Two of these plates, face to face, tie together the lower ends of a telescopic shaft's outer tubes and hold the plastic bearings in which its middle tube slides. All three tubes are 15 mm square, side by side at a pitch of 19; the plate lies on the outer tubes' flat faces, which are its datum, and M5 bolts cross those tubes at ±19 mm from the middle. The bearings are 19 mm square, so they stand 2 mm above the datum, and at mid-height a rib 5 mm high and 19 wide rises to 4 mm. The bearings push sideways with about 70 N, and must hold if the platform with its 2 kg load drops to the end of the stroke.

What matters is that the plates clamp the tubes and not the bearings, because a squeezed bearing would grip the sliding tube. So a recess 19.1 wide and 2.05 deep crosses the middle: 0.05 more than the bearing stands proud, and 0.1 more than its width.

The bearings' ribs drop into a slot of 5.1 x 24.5 mm cut right through. Its round ends lie outside the rib's 19 mm, so a plain end mill makes it. The slot's edges catch the ribs if the load drops.

The plate is 54 x 27 x 5 mm, milled from 6061 flat bar, and reaches just past both outer tubes. Recess and slot weaken the middle, so a boss 28 wide brings it to 7 mm there and leaves 4.95 over the recess. The M5 clearance holes sit at ±19, and the same plate serves both sides.

The model, in build123d:

```python
"""Guide clamp."""

from build123d import *

CLEARANCE = {3: 3.4, 4: 4.5, 5: 5.5, 6: 6.6, 8: 9}
SLIDE_TUBE = 15
SLIDE_PITCH = 19
LINER_W = 19
LINER_RIB_H = 2.5
GUIDE_SIZE, GUIDE_BOSS, GUIDE_SLOT = (54, 27, 5), (28, 7), 24.5
LINER_FLOAT = 0.1
UP = (Align.CENTER, Align.CENTER, Align.MIN)
PAD_T = (LINER_W - SLIDE_TUBE) / 2
LINER_RECESS = PAD_T + LINER_FLOAT / 2
RECESS_W, GUIDE_SLOT_W = LINER_W + LINER_FLOAT, 2 * LINER_RIB_H + LINER_FLOAT

with BuildPart() as plate:
    Box(*GUIDE_SIZE, align=UP)
    Box(GUIDE_BOSS[0], GUIDE_SIZE[1], GUIDE_BOSS[1], align=UP)
    Box(RECESS_W, GUIDE_SIZE[1], LINER_RECESS, align=UP, mode=Mode.SUBTRACT)
    with BuildSketch():
        SlotOverall(GUIDE_SLOT, GUIDE_SLOT_W)
        with GridLocations(2 * SLIDE_PITCH, 0, 2, 1):
            Circle(CLEARANCE[5] / 2)
    extrude(amount=GUIDE_BOSS[1], mode=Mode.SUBTRACT)

result = plate.part
```
